- Top face of a robot's hinged lid, with touch screen and emergency stop.
- Datum: the panel's top face; x from the middle, y rearward.
- Light ring round it: opening ±179.8 in x, y -142.8 to 213.8, corner radii about 95; its ledge, 3.3 mm wide, lies 3 mm down and must be held.
- Tray below: screws come up at (±120, -120), its floor 24.5 mm down, and at (±160, 0) and (±150, 160), where metal plates lie 19.5 mm down.
- Screen: 151.6 x 79.6 mm glass centred at y -83; flange ears 11 mm down at (±90, -113) and (±90, -53).
- Stop button: 22 mm panel type at (122, -84). Microphone at (-55, 208).
- The hinges load the plated screws with 28 N each.
- Spray, wiping, blows on the button. 2,000 a year.

People strike the stop button and lean on the screen, so I choose PC-ABS, which is tougher than plain ABS and still takes thread-forming screws.

The plate is 3 mm thick, the depth of the ring's ledge, so it finishes flush. A gap of 0.3 mm all round lets it drop in. Drawing the screws up from below clamps the ring, by its ledge, between panel and tray, so it needs no screws of its own. Bosses of the full 21.5 and 16.5 mm would meet the tray and the metal plates just as the panel meets the ledge, and one moulded slightly long would leave the ring loose. So all six stop 0.4 mm short, and the ledge takes the pull first.

Six bosses, 7.5 mm across, hang from the plate. The front two are 21.1 mm long; the other four are 16.1 mm, because they end over the metal plates. No screw head shows on top, and no spray gets in there. Four more bosses, 8 mm long, take the screen's ears.

The openings are 152 x 80 mm for the glass, 22.3 mm for the button and 2 mm for the microphone. The screen's flange laps the plate's underside by at least 6.5 mm and is bonded to it all round with elastic sealant, which keeps spray out round the glass. Left open, the microphone hole and the 0.3 mm round the plate would let spray into the lid too. So a self-adhesive patch of water-repellent mesh, 10 mm wide, is stuck beneath the hole from y 201 to 210, which keeps it 0.5 mm clear of the ledge. A bead of elastic sealant on the ledge seals the ring to the plate's underside. The screws are drawn up while it is wet, so it squeezes thin and the plate stays flush; the ring then stays on the panel when the tray is unscrewed. The panel is moulded in a plain two-part tool, gated at the rear edge. A fine groove, 0.5 mm deep, marks the top.

The model, in FreeCAD:

```python
"""Lid panel. Its top face, the brief's datum, lies at z = 640 here; x and y are the brief's."""

import math
import FreeCAD as App
import Part
from FreeCAD import Vector

SIDES = (1, -1)
UP = Vector(0, 0, 1)
DOWN = Vector(0, 0, -1)
WALL = 3
PILOT, BOSS = 2.7, 7.5  # for 3.5 mm thread-forming screws
HEAD_TOP = (613, 195, -158, 229, 110, 114)
RING_TOP = (640, 180, -143, 214, 95, 97)
SCREEN, SCREEN_Y, STOP_AT = (152, 80), -83, (122, -84)
BRACKET_T = 5


def mirrored(*points):
    """The points and their images across the robot's middle plane."""
    return [(s * p[0], *p[1:]) for p in points for s in SIDES]


def grid(x, y, dx, dy):
    return [(x + i * dx / 2, y + k * dy / 2) for i in SIDES for k in SIDES]


LID_SCREWS = mirrored((120, -120), (160, 0), (150, 160))
BACKED_SCREWS = LID_SCREWS[2:]
SCREEN_SCREWS = grid(0, SCREEN_Y, 180, 60)


def peg(at, way, d, length, draft=0):
    """A round pin or hole from a point along a direction, narrowing by the draft."""
    if draft:
        return Part.makeCone(d / 2, d / 2 - length * math.tan(math.radians(draft)), length, at, way)
    return Part.makeCylinder(d / 2, length, at, way)


def pegs(points, z0, z1, d, draft=0):
    return [peg(Vector(x, y, z0), UP if z1 > z0 else DOWN, d, abs(z1 - z0), draft) for x, y in points]


def outline(corners, z):
    """A closed wire through square corners (x, y, radius)."""
    count, ends, edges = len(corners), [], []
    for k, (x, y, radius) in enumerate(corners):
        here = Vector(x, y, z)
        a, b = ((Vector(*corners[(k + i) % count][:2], z) - here).normalize() for i in (-1, 1))
        middle = here + (a + b) * (radius * (1 - math.sqrt(0.5)))
        ends.append((here + a * radius, middle, here + b * radius))
    for k, (start, middle, end) in enumerate(ends):
        edges.append(Part.Arc(start, middle, end).toShape())
        edges.append(Part.LineSegment(end, ends[(k + 1) % count][0]).toShape())
    return Part.Wire(edges)


def prism(corners, z0, z1):
    return Part.Face(outline(corners, z0)).extrude(Vector(0, 0, z1 - z0))


def oblong(w, h, r, u=0, v=0):
    return [(u + i * w / 2, v + k * h / 2, r) for i, k in ((1, -1), (1, 1), (-1, 1), (-1, -1))]


def inset(row, by):
    return (row[0], row[1] - by, row[2] + by, row[3] - by, row[4] - by, row[5] - by)


def plan(row):
    _, half, front, rear, front_r, rear_r = row
    return [(half, front, front_r), (half, rear, rear_r), (-half, rear, rear_r), (-half, front, front_r)]


def slab(row, z0, z1):
    return prism(plan(row), z0, z1)


PANEL_Z = RING_TOP[0] - WALL
TRAY_TOP = HEAD_TOP[0] + 2.5
BOSS_GAP = 0.4  # under the six long bosses, so that the ring's ledge takes the screws' pull first

top = RING_TOP[0]
hatch = (top, 169, -25, 204, 20, 86)
panel = slab(inset(RING_TOP, 0.5), PANEL_Z, top)  # its underside is sealed to the ring's ledge
seam = slab(hatch, top - 0.5, top).cut(slab(inset(hatch, 1), top - 0.5, top))  # fine seam
bosses, holes = [], []
for at in LID_SCREWS:
    foot = TRAY_TOP + BRACKET_T * (at in BACKED_SCREWS) + BOSS_GAP
    bosses += pegs([at], PANEL_Z, foot, BOSS, 0.5)
    holes += pegs([at], foot, PANEL_Z, PILOT + 0.1, 0.5)
bosses += pegs(SCREEN_SCREWS, PANEL_Z, PANEL_Z - 8, BOSS, 0.5)
holes += pegs(SCREEN_SCREWS, PANEL_Z - 8, PANEL_Z, PILOT)
holes.append(prism(oblong(*SCREEN, 1, 0, SCREEN_Y), 630, 645))
holes += pegs([STOP_AT], 630, 645, 22.3) + pegs([(-55, 208)], PANEL_Z, 645, 2)  # 22 mm panel hole; microphone hole, with a mesh stuck beneath it

panel = panel.multiFuse(bosses).removeSplitter()
result = panel.cut(seam).cut(holes).removeSplitter()
Part.show(result)
```
